A drone's arm plugs into a socket on its frame. Two identical halves, closed round the joint, form the nut that holds the arm in. Design the half.

Distances run outward along the arm's axis from the socket's face.
- Socket nose: 0 to 9 mm, outside thread 26 mm, two starts, 6 mm lead, 1 mm deep, 45-degree flanks.
- Arm ferrule: 20 mm across, with a 25 mm flange from 9.4 to 11 mm. The nut pulls on the flange's outer face.
- A motor mount 40 mm wide is already fixed at the arm's far end. The nut must still go on and come off.
- Pull along the arm: 160 N, when the aircraft hangs from it and is jolted.
- It must not shake loose, and opens with hand tools outdoors.
- 24 halves a year.

The flange blocks one end of the arm and the motor mount the other, so a whole nut could never be replaced. Split lengthwise, it closes round a finished arm.

Each half has the thread at its inner end and a 3.5 mm thick lip at its outer end. The lip's 20.6 mm opening clears the ferrule and overlaps the flange by 2.2 mm. The halves stop 0.6 mm apart, so their screws squeeze them on the thread and lock it.

The 45-degree flanks turn 160 N of pull into about 160/π = 51 N that tries to part the halves. Four M2 screws through 3.5 mm lugs share that easily. Shallow grooves leave ribs for the fingers.

It is printed solid in PETG, standing on its outer face, so the thread is upright. The thread has 0.15 mm of radial play, and a 45-degree cone carries the print from the flange's recess up to it.

The model, in build123d:

```python
"""Arm nut half. Half of the union nut that draws the ferrule home by its flange. The lug screws draw two of them shut on the thread, which locks it."""

from math import cos, radians, sin
from build123d import *

M2_CLEAR = 2.4
SLIDE_PLAY = 0.3
NOSE_L = 9
THREAD_D, THREAD_DEPTH, THREAD_LEAD, THREAD_PLAY = 26, 1, 6, 0.15  # two starts, 45 degree flanks
FERRULE_D = 20
FLANGE_TO = 11
NUT_FROM, NUT_TO, NUT_D, NUT_RIB_D, NUT_RIBS, NUT_RIB_W = 1, 14.5, 30.3, 31.5, 4, 4
NUT_ROLL, NUT_GAP, LUG_R, LUG_T, LUG_SCREW_R, LUG_SCREW_PITCH = 45, 0.6, 24, 3.5, 20, 7
SIGNS = (1, -1)


def polar(r, angle):
    return r * cos(radians(angle)), r * sin(radians(angle))


def grid(size, at=(0, 0)):
    return [(at[0] + a * size[0] / 2, at[1] + b * size[1] / 2) for a in SIGNS for b in SIGNS]


def rod(d, start, way, length, mode=Mode.ADD):
    add(Solid.make_cylinder(d / 2, length, Plane(start, z_dir=way)), mode=mode)


def outline(points, plane=Plane.XY):
    return plane * Face(Wire.make_polygon([(*p, 0) for p in points]))


def thread_body(play, roll, length):
    """The two-start thread of the socket's nose, along X."""
    crest, root = THREAD_D / 2 + play, THREAD_D / 2 - THREAD_DEPTH + play
    flank = 360 * THREAD_DEPTH / THREAD_LEAD
    flat, edges = 90 - flank, []
    for a in (roll, roll + 180):
        for r0, r1, a0, a1 in ((crest, crest, 0, flat), (crest, root, flat, 90), (root, root, 90, 90 + flat), (root, crest, 90 + flat, 180)):
            points = [Vector(0, *polar(r0 + (r1 - r0) * k / 6, a + a0 + (a1 - a0) * k / 6)) for k in range(7)]
            edges.append(Edge.make_three_point_arc(*points[::3]) if r0 == r1 else Edge.make_spline(points))
    return Solid.extrude_linear_with_rotation(Face(Wire(edges)), (0, 0, 0), (length, 0, 0), 360 * length / THREAD_LEAD)


LUG_SCREWS = [((NUT_FROM + NUT_TO) / 2 + x, z) for x, z in grid((LUG_SCREW_PITCH, 2 * LUG_SCREW_R))]

length, seat, lip = NUT_TO - NUT_FROM, FLANGE_TO, FERRULE_D / 2 + SLIDE_PLAY
with BuildPart() as nut:
    with BuildSketch(Plane.YZ.offset(NUT_FROM)):
        Circle(NUT_RIB_D / 2)
        with PolarLocations(NUT_RIB_D / 2, 2 * NUT_RIBS + 2, 0):
            Rectangle(NUT_RIB_D - NUT_D, NUT_RIB_W, mode=Mode.SUBTRACT)
        RectangleRounded(2 * LUG_T + NUT_GAP, 2 * LUG_R, 1)
        split(bisect_by=Plane.YZ.offset(NUT_GAP / 2))
    extrude(amount=length)
    add(thread_body(THREAD_PLAY, -NUT_ROLL, NOSE_L - 0.5), mode=Mode.SUBTRACT)
    room = THREAD_D / 2 + 2 * THREAD_PLAY
    revolve(outline([(NOSE_L - 2.5, 0), (NOSE_L - 2.5, room - 1.5), (NOSE_L - 1, room), (seat, room), (seat, lip), (NUT_TO, lip), (NUT_TO, 0)]), Axis.X, mode=Mode.SUBTRACT)
    for s in SIGNS:  # the thread runs out toward the split
        extrude(outline([(0, s * room), (0, s * (room - 3)), (6, s * (room - 3)), (6, s * (room - 2.4))], Plane.YZ), NOSE_L - 0.5, dir=(1, 0, 0), mode=Mode.SUBTRACT)
    for x, z in LUG_SCREWS:
        rod(M2_CLEAR, (x, 0, z), (0, 1, 0), 2 * LUG_T, Mode.SUBTRACT)

result = nut.part
```
